A rubber wiper at the end of a linear carriage needs a stiff backing that two screws can clamp. Heights are from the bed, widths from the rail's centreline.

- End cap behind: 42.2 wide at its outer face, heights 4.7 to 29.1, with sides recessed 0.5 round height 13.5. Two spigots there, 2.6 radius, take the clamp force.
- Screws: M2.5 pan heads at ±18, height 14, about 300 N each.
- Rail: 20 wide, 17.5 high, with a waist. The rubber lip stands up to 1.0 off it beside the plate and is pushed out another 0.2.
- Grease fitting: M6 thread through the plane of the plate at height 24, on the centreline.
- Rubber is bonded to the back. The mould holds the plate on two 2 mm pins at ±14, height 19.

Coolant mist and chips. Make 200,000 a year.

This is a flat part in large numbers, so it is stamped from 1 mm DC01: pierced at one station, blanked at the next, then tumbled. Phosphating gives the rubber a surface to bond to.

The opening follows the rail's outline 1.6 away, so the lip can bend without touching steel. It skips the ball grooves, which are too shallow to matter at that distance.

A notch 10 wide, open at the top, clears the grease fitting. It ends at 20.6 and leaves a web of 1.5 above the rail opening. Beside each 2.9 screw hole 1.15 remains. Both webs are wider than the sheet is thick, which the punch needs.

Corners of the opening are rounded to 1 mm for the tool's life. Two 2 mm holes fit the mould's pins.

The part in build123d (millimetres):

```python
"""Seal plate."""

import math
from build123d import *

RAIL_W = 20
RAIL_H = 17.5
WAIST_W, FOOT_H, FOOT_CHAMFER = 13.2, 4, 0.7
HEAD_Z, HEAD_CHAMFER = 14, 2.5  # middle of the head; the grooves lie in its four bevels
BALL_D, GROOVE_R, CONTACT = 4, 2.08, 45
ROW_X, ROW_Z = 10, 3.2  # loaded rows, from the middle of the rail's head
TOP = 30
BOTTOM = 4.6
SCREW_X = 18
CAP_T, CAP_W, CAP_TOP, CAP_R = 9.5, 42.4, 29.2, 1.5
SIDE_Z, SIDE_H, SIDE_DEEP = 13.5, 10, 0.5  # shallow recess along each side of cap and seal
DRAFT = 0.6
FIT = 0.1
SCREW_HOLE = 2.9
SEAL_T, PLATE_T, PLATE_GAP = 3.5, 1, 1.6
NOTCH_W, NOTCH_Z, NOTCH_R = 10, 20.6, 3  # round the port, open at the top
PIN_X, PIN_Z, PIN_D = 14, 19, 2  # holes that locate the plate in the mould
SIDES = (1, -1)
CAP_TAPER = CAP_T * math.tan(math.radians(DRAFT))
FRONT = Plane.XZ  # sections are drawn here; they extrude toward -y


def corners(x, z):
    """Four places, symmetric about the middle of the rail's head."""
    return [(i * x, HEAD_Z + k * z) for i in SIDES for k in SIDES]


def grooves(way):
    """Groove centres of the rail (1) or the body (-1), set off so that the balls touch at the contact angle."""
    off = way * (GROOVE_R - BALL_D / 2)
    return corners(ROW_X + off * math.cos(math.radians(CONTACT)), ROW_Z + off * math.sin(math.radians(CONTACT)))


SCREWS = [(i * SCREW_X, HEAD_Z) for i in SIDES]
PINS = [(i * PIN_X, PIN_Z) for i in SIDES]
WAIST_DEEP, LAND = (RAIL_W - WAIST_W) / 2, RAIL_H - HEAD_CHAMFER - HEAD_Z
WAIST = [(RAIL_W / 2, FOOT_H), (WAIST_W / 2, FOOT_H + WAIST_DEEP), (WAIST_W / 2, HEAD_Z - LAND - WAIST_DEEP), (RAIL_W / 2, HEAD_Z - LAND)]


def rail_section(play=0, grooved=True):
    w, c = RAIL_W / 2, FOOT_CHAMFER
    with BuildSketch() as section:
        Polygon((0, 0), (w - c, 0), (w, c), *WAIST, (w, HEAD_Z + LAND), (w - HEAD_CHAMFER, RAIL_H), (0, RAIL_H), align=None)
        mirror(about=Plane.YZ)
        if grooved:
            with Locations(grooves(1)):
                Circle(GROOVE_R, mode=Mode.SUBTRACT)
        if play:
            offset(amount=play, kind=Kind.INTERSECTION)
    return section.sketch


def cap_outline():
    with BuildSketch() as outline:
        with Locations((0, (CAP_TOP + BOTTOM) / 2)):
            Rectangle(CAP_W, CAP_TOP - BOTTOM)
        with Locations((0, SIDE_Z)), PolarLocations(CAP_W / 2 - SIDE_DEEP / 2, 2):
            Trapezoid(SIDE_H, SIDE_DEEP, 20, rotation=90, mode=Mode.SUBTRACT)
        fillet(outline.vertices(), CAP_R)
    return outline.sketch


def seal_outline():
    with BuildSketch() as outline:
        add(cap_outline())
        offset(amount=-CAP_TAPER)
    return outline.sketch


def seal_face():
    with BuildSketch() as face:
        add(seal_outline())
        with Locations((0, NOTCH_Z)):
            RectangleRounded(NOTCH_W, TOP, NOTCH_R, align=(Align.CENTER, Align.MIN), mode=Mode.SUBTRACT)
        fillet(face.vertices().group_by(Axis.Y)[-1].sort_by(Axis.X)[1:3], PLATE_T)
    return face.sketch


def plate_face():
    with BuildSketch() as face:
        add(seal_face())
        add(rail_section(PLATE_GAP, grooved=False), mode=Mode.SUBTRACT)
        fillet([v for v in face.vertices() if abs(v.X) < CAP_W / 3 and v.Y < NOTCH_Z - FIT], PLATE_T)
    return face.sketch


def plate_blank():
    with BuildPart() as blank:
        with BuildSketch(FRONT.offset(SEAL_T)):
            add(plate_face())
        extrude(amount=-PLATE_T)
    return blank.part


with BuildPart() as plate:
    add(plate_blank())
    with Locations(FRONT.offset(SEAL_T)):
        with Locations(SCREWS):
            Hole(SCREW_HOLE / 2)
        with Locations(PINS):
            Hole(PIN_D / 2)

result = plate.part
```
